- The folding foot of a drop-out fuse holder: bearing, moving contact and anchor for the fuse link's tail. 20,000 a year.
- Datum: the hinge axis; x toward the fuse tube, z up.
- Hinge: open slots 12.4 mm wide in cheeks 52 mm apart inside and 63 mm outside. Guards of 15.8 mm radius inside the cheeks, 43 mm apart. Stops for a 155 degree swing, 38 mm apart, their faces 80 degrees below x and 15 to 21 mm from the axis; knock about 80 Nm.
- Two sprung contact strips, 13.5 to 25.5 mm each side, to be pressed back to x = -18.5. 100 A. Their push should help the toggle to fall forward.
- Holder: arms 12.6 mm apart on a 6 mm pin at x = 13, z = 35. Its nose bears at x = 10, z = 10 to 16. It folds 40 degrees.
- A latch flap, 24 mm wide, turns on a 6 mm shaft on the datum axis. Its return spring needs an anchor.
- Link tail, up to 5 mm, arrives from the front at z = -13.5.
- A hook stick lifts the open holder by this part.

So many functions round one axis make this a casting, in aluminium bronze for the knock. In the grade that the neck needs, it conducts only about 8% as well as copper, but the path from tail seat to cams is short and thick: some 25 mm of 150 mm2 at 0.22 ohm mm2/m is 0.000037 ohm, or 0.37 W at 100 A. Investment casting leaves only holes and a thread to machine; cams and tail seat are polished.

Two hubs carry the 12 mm trunnions and leave 25 mm between them for the latch flap. Each has a cam of 11 mm radius, centred 8.5 mm above the axis. The contacts therefore push forward above the trunnions and help the fall. A bridge joins the cams. It forms the heel for the holder's nose and the faces that meet the hinge's stops, and a 2.2 mm hole in it anchors the spring.

The neck up to the holder's pin is 12 mm thick and about 13 mm deep at its root, so 80 Nm gives up to 80,000 / 338 = 237 MPa if the loop behind it takes no share. Cast aluminium bronze yields at about 180 to 250 MPa, depending on its grade, so in a weaker grade the neck may bend. The part must therefore be cast in CuAl10Fe5Ni5, which yields at 250 MPa or more. That leaves only about 5% in hand, and still needs a drop test. A horn on it limits the fold.

Behind the neck, a closed loop takes the hook stick. Below it a boss with an M6 thread clamps the tail.

The part in CadQuery (millimetres):

```python
"""Toggle."""

from math import cos, radians, sin, sqrt, tan
import cadquery as cq


def polar(r, angle, start=(0, 0)):
    return start[0] + r * cos(radians(angle)), start[1] + r * sin(radians(angle))


FOLD = 40
TUBE_X = 171
FERRULE_D = 35
PIVOT_X = 127
TRUNNION_D = 12
HINGE_W = 63
HUB_R, HUB_FLAT, HUB_ARC, HUB_TOE, HUB_LEAD = 15.5, 6.5, (108, 145), -11, 2  # each hub's rim is a ramp, then an arc about the trunnion
STOP_ANGLE = 75
STOP_R = 21
CAM_R, CAM_GAP, CAM_SPAN, TOGGLE_W = 11, 25, 41, 51
CAM_OFFSET, CAM_RISE = 7.5, 8.5  # the greased cams stand short of dead centre, so that the contacts help the toggle to fall
BRIDGE_Z, BRIDGE_TOP, HEEL_X = 10, 16, 10  # the bridge joins the cams, its heel bears on the holder's nose
BRIDGE = [(-CAM_OFFSET, BRIDGE_Z), (BRIDGE_Z / tan(radians(STOP_ANGLE)), BRIDGE_Z), polar(STOP_R, STOP_ANGLE), (-5, 18)]
KNEE = (13, 35)
KNEE_R = 7
TOGGLE_T = 12
SEAT = cq.Plane(origin=(-25, 0, 3), xDir=(cos(radians(150)), 0, sin(radians(150))), normal=(sin(radians(30)), 0, cos(radians(30))))  # seat of the tail clamp
SEAT_D, SEAT_DEPTH = (18, 12), 17
SCREW_D = 6
SCREW_TAP = 15
SCREW_DRILL = (5, 17)
HEEL = [(0, BRIDGE_Z), (HEEL_X, BRIDGE_Z), (HEEL_X, BRIDGE_TOP, 0.8), (0, BRIDGE_TOP)]
TOGGLE = [(-22, 5), (-13, 12), (8, 12), (8, 45.5), (-10, 49, 20), (-28, 40, 14), (-33, 20, 10), (-28, 8)]
EYE, EYE_T = [(-28, 21, 4), (1, 20, 5), (2, 42, 6), (-9.5, 44.5, 14), (-24, 37, 9)], 7
AXLE_HOLE = 6.1
SHAFT_L = HINGE_W + 1
COIL_R = 7.5
COIL_WIRE = 1.8
COIL_PITCH = 2
COIL_TURNS = 8
COIL_LEGS, LEG_HOLE = (-1.5, 90), 2.2  # directions of the legs: one lies on the latch flap, the other is hooked in a hole through the bridge


def outline(corners):
    """A face through corners (x, y) or (x, y, radius)."""
    wire = cq.Wire.makePolygon([cq.Vector(*c[:2]) for c in corners], close=True)
    sketch = cq.Sketch().face(wire)
    for x, y, radius in (c for c in corners if len(c) == 3):
        sketch = sketch.reset().vertices(cq.selectors.NearestToPointSelector((x, y, 0))).fillet(radius)
    return sketch.reset()


def slab(corners, width):
    """A side outline, extruded evenly about the middle plane."""
    return cq.Workplane("XZ", origin=(0, width / 2, 0)).placeSketch(outline(corners)).extrude(width)


def toggle_body():
    reach = TUBE_X - FERRULE_D / 2 - PIVOT_X - KNEE[0]
    foot = polar(reach, FOLD, KNEE)  # the horn's face lies on the ferrule when the toggle is folded
    horn = [polar(KNEE_R, FOLD - 50, KNEE), (*polar(4, FOLD + 90, foot), 1), (*polar(10, FOLD + 90, foot), 2), (1, 46, 2), (0, BRIDGE_TOP), (HEEL_X - 1, BRIDGE_TOP),
            (17, 25, 5)]

    # a hub with its contact cam and its trunnion
    side = cq.Workplane("XZ", origin=(0, -CAM_GAP / 2, 0))
    cheek = (
        side.moveTo(*polar(HUB_R, HUB_ARC[0]))
        .threePointArc(polar(HUB_R, sum(HUB_ARC) / 2), polar(HUB_R, HUB_ARC[1]))
        .tangentArcPoint((HUB_TOE, -HUB_FLAT), relative=False)
        .lineTo(0, -HUB_FLAT)
        .threePointArc(polar(HUB_FLAT, -45), (HUB_FLAT, 0))
        .lineTo(*BRIDGE[1])
        .lineTo(*BRIDGE[2])
        .lineTo(*BRIDGE[3])
        .close()
        .extrude((TOGGLE_W - CAM_GAP) / 2)
        .faces("<Y")
        .edges()
        .filter(lambda e: min(e.Center().x, e.Center().z) > 0)
        .chamfer(HUB_LEAD)
    )
    for centre, radius, span in (((-CAM_OFFSET, CAM_RISE), CAM_R, CAM_SPAN), ((0, 0), TRUNNION_D / 2, SHAFT_L)):
        pin = (
            cq.Workplane("XZ", origin=(0, -CAM_GAP / 2, 0))
            .moveTo(*centre)
            .circle(radius)
            .extrude((span - CAM_GAP) / 2)
        )
        cheek = cheek.union(pin)

    half_chord = sqrt(CAM_R**2 - (BRIDGE_Z - CAM_RISE) ** 2)
    bridge = (
        cq.Workplane("XZ", origin=(0, CAM_GAP / 2, 0))
        .moveTo(-CAM_OFFSET - half_chord, BRIDGE_Z)
        .threePointArc((-CAM_OFFSET, CAM_RISE + CAM_R), (-CAM_OFFSET + half_chord, BRIDGE_Z))
        .close()
        .extrude(CAM_GAP)
        .union(slab(BRIDGE, CAM_SPAN))
        .union(slab(HEEL, CAM_GAP))
    )

    knee = cq.Workplane("XZ", origin=(0, TOGGLE_T / 2, 0)).moveTo(*KNEE).circle(KNEE_R).extrude(TOGGLE_T)
    seat = cq.Solid.makeCone(SEAT_D[0] / 2, SEAT_D[1] / 2, SEAT_DEPTH, SEAT.origin, SEAT.zDir)
    return (
        slab(TOGGLE, EYE_T)
        .cut(slab(EYE, EYE_T))
        .faces("|Y")
        .edges()
        .fillet(1.5)
        .union(slab(horn, TOGGLE_T).union(knee))
        .union(cq.Workplane(obj=seat))
        .union(bridge)
        .union(cheek)
        .union(cheek.mirror("XZ"))
    )


def leg_hole():
    """Where the bridge is drilled; the spring's leg bears on the hole's rear wall."""
    wound = 360 * COIL_TURNS + 180 + COIL_LEGS[0] - COIL_LEGS[1]
    root, _ = polar(COIL_R, COIL_LEGS[1] + 90)
    return root + (LEG_HOLE - COIL_WIRE) / 2, COIL_PITCH * wound / 720


axles = cq.Workplane("XZ").pushPoints([(0, 0), KNEE]).circle(AXLE_HOLE / 2).extrude(SHAFT_L, both=True)
leg = cq.Workplane("XY").moveTo(*leg_hole()).circle(LEG_HOLE / 2).extrude(100, both=True)

toggle = (
    toggle_body()
    .cut(axles)
    .cut(leg)
    .cut(cq.Workplane(SEAT).circle(SCREW_D / 2).extrude(SCREW_TAP))
    .cut(cq.Workplane(SEAT).circle(SCREW_DRILL[0] / 2).extrude(SCREW_DRILL[1]))
)

result = toggle
```
